Two folding blades have to be joined to a drone motor, and this is the piece between them. 1,200 a year, four on each aircraft.

Origin: the top of the motor's bell, on the shaft axis. The bell has four M4 threads at (±9.2, ±9.2), and the shaft's 18 mm head stands 3 mm up and should centre the hub. The blades pivot on M5 bolts at x ±32. Each root is 9 mm thick and 32 mm across. It is round toward the shaft, and its sides run on straight to 15 mm beyond the pivot. A 0.5 mm washer, 28 mm wide, lies on both faces. A flat cover plate of 28 mm width goes over the roots, is held by the same M4 screws and shares the blade bolts' load. Blades fold by 90 degrees either way and should stop there.

At 3,700 rpm each blade pulls outward with 2.1 kN. Thrust is 165 N in all; taking the blades as rigid, that bends each side of the hub by up to 23 N m.

I mill it from 6061-T6 flat bar: all features from above in the vise, then turned over and faced. Casting tools don't pay for a piece this small at 1,200 a year.

It is a 92 x 28 mm bar, 6 mm thick, with round ends under the blade pivots and an M5 thread in each. In the middle a block rises to 16 mm. Its extra 10 mm is one root and two washers, so the cover plate lies solid on it. The block is 31.4 mm long, which leaves 0.3 mm to each root. An open blade clears it, and a folded one comes to rest against it.

The weakest place is the arm beside the block. There 23 N m on 28 x 6 mm gives 137 MPa, and half of a blade's pull adds 6 MPa. 6061-T6 yields at about 276 MPa. The 18 mm bore fits the shaft's head, so the four M4 screws don't have to centre the propeller.

CAD program (OpenSCAD, mm):

```openscad
// Hub. The block in the middle spaces the grip plate, and stops the folded blades.

$fn = 96;

CLEAR_4 = 4.5;     // clearance hole, M4
SHAFT_HEAD_D = 18;
HUB_SCREWS = [for (x = [9.2, -9.2], y = [9.2, -9.2]) [x, y]];
BLADE_PIVOT = 32;
HUB_W = 28;
HUB_T = 6;
WASHER_T = 0.5;
SHANK_W = 32;
SHANK_T = 9;
SHANK_PLAY = 0.3;
GRIP_GAP = SHANK_T + 2 * WASHER_T;
HUB_BLOCK = 2 * (BLADE_PIVOT - SHANK_W / 2 - SHANK_PLAY);
eps = 0.01;

module hole(d) {
    translate([0, 0, -eps])
        cylinder(d = d, h = HUB_T + GRIP_GAP + 2 * eps);
}

difference() {
    union() {
        linear_extrude(HUB_T)
            hull()
                for (x = [-BLADE_PIVOT, BLADE_PIVOT])
                    translate([x, 0])
                        circle(d = HUB_W);
        translate([-HUB_BLOCK / 2, -HUB_W / 2, 0])
            cube([HUB_BLOCK, HUB_W, HUB_T + GRIP_GAP]);
    }
    hole(SHAFT_HEAD_D);
    for (p = HUB_SCREWS)
        translate(p)
            hole(CLEAR_4);
    for (x = [-BLADE_PIVOT, BLADE_PIVOT])
        translate([x, 0])
            hole(5);  // M5
}
```
